A shaft is needed to drive two gripper racks in opposite directions. It turns 76 degrees a stroke at up to 90 rpm.

Heights are from the top of the lower bearing's inner ring.
- Racks: module 0.5, 20 degrees, from 0.4 to 4.4 mm. Their datum lines are 3.2 mm from the axis, on opposite sides. Both racks have the same shape, one turned half round.
- Drive wheel: from 4.9 to 7.4 mm, root diameter 8.8 mm, to be fixed on this shaft.
- Bearings: 3 x 6 x 2.5 mm, inner ring 3.8 mm outside. The upper one starts at 7.7 mm. The shaft is lowered by hand between the racks into the lower one, already fitted.

Torque is 0.14 N m rated and 0.2 N m peak, which one rack may take alone. At the rated torque both racks must pull 20 N at once. Greased; 1,000 a year.

At a 3 mm pitch radius, two racks at 20 N take about 0.13 N m with friction, within the rated 0.14. So the pinion has 12 teeth. The count is even, as two racks of one shape need. A shift of +0.4 puts the datum lines at 3.2 mm and avoids undercut, which needs about 0.3.

A 3 mm bore would leave only about 1.1 mm of metal under the teeth, and a separate gear would need fixing, so teeth and shaft are one piece. It is turned from 16MnCr5, hobbed, case-hardened and ground on the journals. The peak puts 0.2 N m / 3 mm = 67 N on one tooth: 67 / (4 x 0.5 x 0.25) = 134 MPa.

The teeth are 4.6 mm long, a little more than the racks. Above them the wheel's seat is 4.95 mm in diameter, below the 5.15 mm tooth root, so the hob runs out over it. A flat 2 mm from the axis helps the bonded wheel carry torque.

Collars of 3.7 mm touch only the inner rings. The upper journal is 0.004 mm over 3 mm for a press fit. The lower must slide in by hand, which a journal of 3 mm h5 often won't: the bearing's bore may be anything from 2.992 to 3 mm, so such a journal can be 0.008 mm too thick, and forcing it would dent the bearing's races. So the lower journal is ground to 2.986 to 2.990 mm, which leaves 0.002 to 0.014 mm of play. It is drawn at the middle, 2.988 mm.

The model, in CadQuery:

```python
"""Pinion. A shaft: lower journal, the teeth for the racks, the wheel's flatted seat, upper journal.

z = 0 is the lower end of the teeth, 0.3 mm above the top of the lower bearing's inner ring.
"""

import math
import cadquery as cq

LEAD_IN = 0.3
MODULE, TEETH, SHIFT, PRESSURE = 0.5, 12, 0.4, 20  # an even count gives both racks one shape
BACKLASH = 0.03
PINION_FACE = 4.6
WHEEL_FACE = 2.5
SEAT_D, SEAT_FLAT = 4.95, 2  # the wheel's seat on the pinion; the flat, from the axis
BEARING_BORE = 3
BEARING_W = 2.5
COLLAR_D, COLLAR_H = 3.7, 0.3
LOWER_JOURNAL, UPPER_JOURNAL = BEARING_BORE - 0.012, BEARING_BORE + 0.004  # lower ground to 2.986 to 2.990, so that it goes in by hand; upper k5


def tip_radius(module, teeth, shift):
    return module * (teeth / 2 + 1 + shift)


def tooth_gaps(module, teeth, shift, length):
    """The gaps between involute teeth; a tooth stands on +x."""
    alpha, pitch_r, tip = math.radians(PRESSURE), module * teeth / 2, tip_radius(module, teeth, shift)
    base, root = pitch_r * math.cos(alpha), tip - 2.25 * module
    involute = lambda a: math.tan(a) - a
    half = (math.pi * module / 2 - 2 * shift * module * math.tan(alpha) + BACKLASH) / (2 * pitch_r) - involute(alpha)
    polar = lambda r, a: (r * math.cos(a), r * math.sin(a))
    radii = [base + (tip + 0.1 - base) * (k / 6) ** 2 for k in range(7)]
    flank = [polar(r, half + involute(math.acos(min(1, base / r)))) for r in radii]
    mirrored = [(x, -y) for x, y in reversed(flank)]
    gap = (
        cq.Workplane("XY")
        .moveTo(root, 0)
        .lineTo(*polar(root, half))
        .lineTo(*flank[0])
        .spline(flank[1:], includeCurrent=True)
        .lineTo(tip + 0.1, 0)
        .lineTo(*mirrored[0])
        .spline(mirrored[1:], includeCurrent=True)
        .lineTo(*polar(root, -half))
        .close()
        .extrude(length)
    )
    return [gap.rotate((0, 0, 0), (0, 0, 1), (180 + 360 * k) / teeth) for k in range(teeth)]


def d_section(d, flat, z):
    y = math.sqrt((d / 2) ** 2 - flat**2)
    return (
        cq.Workplane("XY", origin=(0, 0, z))
        .moveTo(flat, y)
        .threePointArc((-d / 2, 0), (flat, -y))
        .close()
    )


pinion = (
    cq.Workplane("XY")
    .circle(tip_radius(MODULE, TEETH, SHIFT))
    .extrude(PINION_FACE)
    .faces("<Z")
    .edges()
    .chamfer(LEAD_IN)
)
for gap in tooth_gaps(MODULE, TEETH, SHIFT, PINION_FACE):
    pinion = pinion.cut(gap)
pinion = pinion.union(d_section(SEAT_D, SEAT_FLAT, PINION_FACE).extrude(WHEEL_FACE))
for z, way, journal in ((0, -1, LOWER_JOURNAL), (PINION_FACE + WHEEL_FACE, 1, UPPER_JOURNAL)):
    shoulder = cq.Workplane("XY", origin=(0, 0, z))
    pinion = pinion.union(shoulder.circle(COLLAR_D / 2).extrude(way * COLLAR_H))
    pinion = pinion.union(
        cq.Workplane("XY", origin=(0, 0, z)).circle(journal / 2).extrude(way * (COLLAR_H + BEARING_W))
    )
pinion = pinion.faces("<Z or >Z").edges().chamfer(LEAD_IN)

result = pinion
```
